Elderly users connect a glove's air hose to a table pump with this piece, so it must lock by feel and not leak at 120 kPa. Measure inward from the case's widest point on that side. The wall lies from 0.4 to 2.5 mm at the height of the hole's axis, and its outside leans out by 1.5° toward the top. It has a round hole of 7.3 with an upright slot 2.6 × 9.8 across it, a fixed stop behind for a quarter turn clockwise, and a 2.2 mm dimple level with the axis and 11.5 to its right, seen from outside, with its bottom at 1.4. Behind it a 6.4 mm socket runs from 5.7 to 13.9. An O-ring 4 × 1.5 seals there. The hose has a 4 mm bore. A snag can pull with 20 N. We'll make 20,000 a year.

A push fit alone could pop out in a snag, so I chose a quarter-turn bayonet. Acetal gives it low friction and a springy latch, and the whole plug is one moulding with a bore cored from both ends.

The spigot is 6.2 mm with a 4.1 mm groove 9 mm in. The gap to the socket is 1.15 mm, which squeezes the 1.5 mm ring by 23%. The fitted ring is 7.1 across, so it passes the 7.3 hole untouched.

Two lugs span 9.2 mm and catch 0.95 mm of wall on each side. A 20 N snag bears on them with about 5 MPa. A wing 1.2 thick serves as handle, and its pip clicks into the dimple. It bends 0.5 mm over a 7 mm length, which takes about 7 N. At the start of the turn, with the wing up, the leaning wall bends it about 0.8 mm: that takes about 11 N and strains its root by 3%, which acetal bears. Ribs 9 mm across give a grip, and a barb holds the hose.

The part in CadQuery (millimetres):

```python
"""Hose plug. Along X: barb, ribbed grip, a neck with two bayonet lugs that turn behind the case's wall, and the groove of an O-ring 4 x 1.5 (ISO 3601).
It goes in with its wing up; after a quarter turn a lug meets its stop, and the pip on the wing clicks into a dimple in the wall"""

import math
import cadquery as cq

SLIM_DRAFT = 0.6
STEM_D, BEAD_D, BARB_L, BORE = 4.6, 5, 8, 2.4
SOCKET_D = 6.4


def tan(angle):
    return math.tan(math.radians(angle))


GRIP_L, GRIP_D, SPIGOT_L, SPIGOT_D = 12, 9, 13, SOCKET_D - 0.2  # hose plug
RING_AT = 9
RING_BORE = 4
GROOVE_W = 2
BAYONET_AT, BAYONET_L, BAYONET_W, BAYONET_SPAN = 2.8, 1.8, 2, 9.2
KEYHOLE_D, KEYHOLE_PLAY = 7.3, 0.6  # the O-ring passes the case's wall untouched, and the plug's neck lies in it
WING_L, WING_W, WING_T, PIP_R, PIP_D, PIP_H = 13.5, 4, 1.2, 11.5, 2.8, 1.2  # the wing bends 0.5 to click in: 7 N, and with friction about 150 N mm to turn it out

TIP = -GRIP_L - BARB_L


def hose_plug_bores():
    """Two drafted cores, one from each end, that meet halfway."""
    half = (SPIGOT_L - TIP) / 2
    return (
        cq.Workplane("XY")
        .polyline([
            (TIP, 0),
            (TIP, BORE / 2),
            (TIP + half, BORE / 2 - half * tan(SLIM_DRAFT)),
            (SPIGOT_L, BORE / 2),
            (SPIGOT_L, 0),
        ])
        .close()
        .revolve(360, (0, 0, 0), (1, 0, 0))
    )


# barb, core of the grip, and spigot with the O-ring's groove
plug = (
    cq.Workplane("XY")
    .polyline([
        (TIP, 0),
        (TIP, BORE / 2 + 0.8),
        (TIP + 3, BEAD_D / 2 - 0.05),
        (TIP + 3.4, STEM_D / 2 - 0.05),
        (-GRIP_L, STEM_D / 2),
        (-GRIP_L, SPIGOT_D / 2),
        (RING_AT - GROOVE_W / 2, SPIGOT_D / 2),
        (RING_AT - GROOVE_W / 2, (RING_BORE + 0.1) / 2),
        (RING_AT + GROOVE_W / 2, (RING_BORE + 0.1) / 2),
        (RING_AT + GROOVE_W / 2, SPIGOT_D / 2),
        (SPIGOT_L - 0.8, SPIGOT_D / 2),
        (SPIGOT_L, SPIGOT_D / 2 - 0.5),
        (SPIGOT_L, 0),
    ])
    .close()
    .revolve(360, (0, 0, 0), (1, 0, 0))
)

# ribs of the grip
for k in range(4):
    rib_at = -GRIP_L + k * (GRIP_L - 1.5) / 3
    plug = plug.union(cq.Workplane("YZ", origin=(rib_at, 0, 0)).circle(GRIP_D / 2).extrude(1.5))

# neck and bayonet lugs
neck = cq.Workplane("YZ").circle((KEYHOLE_D - KEYHOLE_PLAY) / 2).extrude(BAYONET_AT + BAYONET_L)
lugs = cq.Workplane("YZ", origin=(BAYONET_AT, 0, 0)).rect(BAYONET_SPAN, BAYONET_W).extrude(BAYONET_L)

# wing and its pip
wing = cq.Workplane("YZ").center(-WING_L / 2, 0).slot2D(WING_L, WING_W).extrude(-WING_T)
pip = cq.Workplane(
    obj=cq.Solid.makeCone(
        PIP_D / 2, PIP_D / 2 - PIP_H * tan(40), PIP_H, cq.Vector(0, -PIP_R, 0), cq.Vector(1, 0, 0)
    )
)

result = plug.union(neck).union(lugs).union(wing).union(pip).cut(hose_plug_bores())
```
